Design the piece that joins the last motor and its reducer to the wrist of a painting arm. Take the wrist's front face as zero, forward positive.

The wrist has a 53.5 mm bore and six M2.5 threads, 7.5 mm deep, on a 59 mm circle, from 45°. The motor's flange lies at −2: 30 mm pilot, four M4 holes on 46 mm, at 45° and every quarter turn. The reducer's back lies at +5: 55 mm across, 25 mm long, with six M3 through-screws on 49 mm, from 15°, that come in from the front. A steel nose covers the reducer from +16.2 on. Outside, stay within 70 mm.

The reducer's grease must not reach the motor. The reducer has an O-ring of 34 mm bore in its back face, and the motor an oil seal on its shaft. Peak torque is 16 N m. If the wrist hits its stop, 480 N acts sideways at +20. It meets paint mist and thinner. 200 a year.

Three centrings must share one axis, so this is a turned ring in 6061-T6, painted with its seats masked.

A web 7 mm thick fills the space between motor and reducer, with a 30 mm bore for the motor's pilot. Behind, a spigot 2 mm long enters the wrist. In front, a 55 mm seat, 11 mm deep, holds the reducer. The outside is 66 mm and ends at +16, 0.2 mm short of the nose, so the nose clamps the reducer and not this ring. That gap and the joint with the wrist are laid in liquid sealant, which keeps paint and thinner out.

The reducer's M3 screws are threaded into the web. Two of them, at 135° and 315°, fall where motor screws would go, so the motor is held by the other two M4 only. The M2.5 heads sink below the reducer's seat. The stop's blow gives 480 N × 20 mm = 9.6 N m, about 110 N a screw.

An O-ring groove in the rear face, 1.2 mm deep, seals the motor's flange.

The model, in build123d:

```python
"""Ring between the wrist, the last motor and its reducer.

z = 0 is its rear face, on the motor's flange, 2 mm behind the wrist's front face; +z points forward.
WRIST_FRONT, ADAPTER_FRONT, J6_MOTOR and J6_BACK count from the wrist joint's axis instead.
"""

import math
from typing import NamedTuple
from build123d import *

UP, DOWN = Vector(0, 0, 1), Vector(0, 0, -1)
FAR = Vector(0, 1, 0)
FRONT = Vector(1, 0, 0)
STOCK = 3
PLAY = 0.04  # off a pilot's diameter
LEAD = 0.5  # lead-in chamfer
PITCH = {2.5: 0.45, 3: 0.5, 4: 0.7, 5: 0.8, 8: 1.25, 16: 2}
TAP_DRILL = {2.5: 2.05, 3: 2.5, 4: 3.3, 5: 4.2, 8: 6.8, 16: 14}
CLEAR = {2.5: 2.9, 3: 3.4, 4: 4.5, 5: 5.5, 10: 11}
SUNK_HEAD = 2.24  # ISO 10642, times the thread
CORD, GROOVE_DEPTH, GROOVE_WIDTH = 1.5, 1.2, 2.1  # O-rings


class Seat(NamedTuple):
    """A round recess with its mouth at `at`, open toward `way`."""
    at: Vector
    way: Vector
    d: float
    depth: float
    lead: float = LEAD

    @property
    def floor(self):
        return self.at - self.way * self.depth

    @property
    def cored(self):
        return round(self.d - 2 * STOCK)


class Holes(NamedTuple):
    """Like holes with their mouths at `spots`, open toward `way`."""
    spots: list
    way: Vector
    d: float
    depth: float
    kind: str = "clear"  # clear, tapped (blind), tapped through, flat, point, reamed (blind), reamed through, sunk


def frame(at, way):
    return Plane(at, x_dir=FAR if abs(way.X) > 0.1 else FRONT, z_dir=way)


def ring(at, way, pcd, count, start=None):
    """Points on a bolt circle; without a start they straddle the frame's x axis."""
    turns = [math.radians((180 / count if start is None else start) + 360 * k / count) for k in range(count)]
    return [frame(at, way).from_local_coords((pcd / 2 * math.cos(t), pcd / 2 * math.sin(t), 0)) for t in turns]


def shifted(spots, by):
    return [p + by for p in spots]


class Reducer(NamedTuple):
    """Strain wave unit with crossed roller bearing."""
    size: int
    ratio: int
    d: float
    pcd: float
    count: int
    thick: float
    out_d: float
    out_pcd: float
    out_count: int
    proud: float
    screw: float
    bore: float
    shaft: float
    shaft_screw: float
    stub: float
    hub_d: float = 0  # the hub on the output face holds the hollow shaft's front bearing and seal
    hub: float = 0

    @property
    def shaft_pcd(self):
        return (self.bore + self.shaft) / 2


R6 = Reducer(14, 80, 55, 49, 6, 25, 40, 13, 6, 0, 3, 8, 16, 3, 0)  # flat cup type; z = 0 is its back face


class Motor(NamedTuple):
    """AC servo with brake and encoder; z = 0 is the flange face, the shaft points to +z."""
    square: float
    pilot: float
    pcd: float
    screw: float
    flange: float
    shaft: float
    reach: float
    shoulder: float
    key: float
    end_screw: float
    stator: float
    brake: float
    encoder: float
    socket: float
    pilot_height: float
    seal: tuple = ()  # the maker's oil seal on the shaft's journal: bore, outside, width

    @property
    def length(self):
        return self.stator + self.brake + self.encoder


M100 = Motor(40, 30, 46, 4, 5, 8, 25, 3.5, 3, 3, 46, 22, 30, 6, 2.5)
WRIST_FRONT = 55
ADAPTER_D, ADAPTER_PCD, ADAPTER_SPIGOT, ADAPTER_FRONT = 66, 59, 2, 71
adapter_seat = Seat(FRONT * WRIST_FRONT, FRONT, 53.5, 31)
adapter_holes = Holes(ring(adapter_seat.at, FRONT, ADAPTER_PCD, 6, 45), FRONT, 2.5, 7.5, "tapped")
J6_MOTOR, J6_BACK = WRIST_FRONT - ADAPTER_SPIGOT, 60


def turned(points):
    """The solid of revolution about Z of a half section (radius, z)."""
    return Solid.revolve(Face(Wire.make_polygon([(r, 0, z) for r, z in points])), 360, Axis.Z)


def point_of(d):
    """Length of a 118 degree drill point."""
    return d / 2 / math.tan(math.radians(59))


def drilled_depth(holes):
    """How deep the drill's full diameter goes under a blind thread or reamed hole."""
    return holes.depth + (3 * PITCH[holes.d] if holes.kind == "tapped" else 1)


def cut(*solids):
    add(list(solids), mode=Mode.SUBTRACT)


def drill(*patterns):
    for h in patterns:
        r, end = h.d / 2, -h.depth
        if h.kind in ("tapped", "reamed"):
            core, deep = (TAP_DRILL[h.d] if h.kind == "tapped" else h.d - 0.2) / 2, -drilled_depth(h)
            section = [(0, deep - point_of(2 * core)), (core, deep), (core, end), (r, end), (r, 0)]
        elif h.kind == "flat":
            section = [(0, end), (r, end), (r, 0)]
        elif h.kind == "point":
            section = [(0, end - point_of(h.d)), (r, end), (r, 0)]
        elif h.kind == "sunk":
            head = SUNK_HEAD * h.d / 2 + 0.1
            section = [(0, end), (CLEAR[h.d] / 2, end), (CLEAR[h.d] / 2, CLEAR[h.d] / 2 - head), (head, 0)]
        else:
            section = [(0, end - 1.5), (r, end - 1.5), (r, 0)]
        tool = turned([*section, (0, 0)])
        cut(*(frame(p, h.way) * tool for p in h.spots))


def revolved(section):
    """Adds the solid of revolution about Z of a half section (radius, z)."""
    with BuildSketch(Plane.XZ) as half:
        Polygon(*section, align=None)
    revolve(half.sketch, Axis.Z)


def tube_section(*steps):
    """A half section from (diameter, z, chamfer) corners."""
    points = [Vector(d / 2, z) for d, z, *_ in steps]
    out = []
    for step, before, here, after in zip(steps, points[-1:] + points, points, points[1:] + points[:1]):
        c = step[2] if len(step) > 2 else 0
        out += [here + (p - here).normalized() * c for p in (before, after)] if c else [here]
    return [(round(p.X, 3), round(p.Y, 3)) for p in out]


ADAPTER_SEAT, ADAPTER_TOP = J6_BACK - J6_MOTOR, ADAPTER_FRONT - J6_MOTOR
adapter_section = tube_section((M100.pilot, 0, LEAD), (adapter_seat.d - PLAY, 0, LEAD), (adapter_seat.d - PLAY, ADAPTER_SPIGOT), (ADAPTER_D, ADAPTER_SPIGOT), (ADAPTER_D, ADAPTER_TOP, LEAD),
                               (R6.d, ADAPTER_TOP, LEAD), (R6.d, ADAPTER_SEAT), (M100.pilot, ADAPTER_SEAT))
adapter_head_seats = Holes(ring(UP * ADAPTER_TOP, UP, ADAPTER_PCD, 6, 45), UP, 5, ADAPTER_TOP - ADAPTER_SEAT + 3, "flat")  # the heads stay under the reducer's seat
adapter_screw_holes = Holes(shifted(adapter_head_seats.spots, DOWN * adapter_head_seats.depth), UP, CLEAR[adapter_holes.d], 4)
adapter_motor_holes = Holes(ring(UP * ADAPTER_SEAT, UP, M100.pcd, 2, 45), UP, M100.screw, ADAPTER_SEAT, "tapped through")
adapter_reducer_holes = Holes(ring(UP * ADAPTER_SEAT, UP, R6.pcd, R6.count, 15), UP, R6.screw, ADAPTER_SEAT, "tapped through")


def o_ring_groove(bore, z, way):
    cut(frame(UP * z, way) * turned(tube_section((bore + CORD - GROOVE_WIDTH, 0), (bore + CORD - GROOVE_WIDTH, -GROOVE_DEPTH), (bore + CORD + GROOVE_WIDTH, -GROOVE_DEPTH), (bore + CORD + GROOVE_WIDTH, 0))))


J6_O_RING = 34

with BuildPart() as part:
    revolved(adapter_section)
    drill(adapter_head_seats, adapter_screw_holes, adapter_motor_holes, adapter_reducer_holes)
    o_ring_groove(J6_O_RING, 0, DOWN)

result = part.part
```
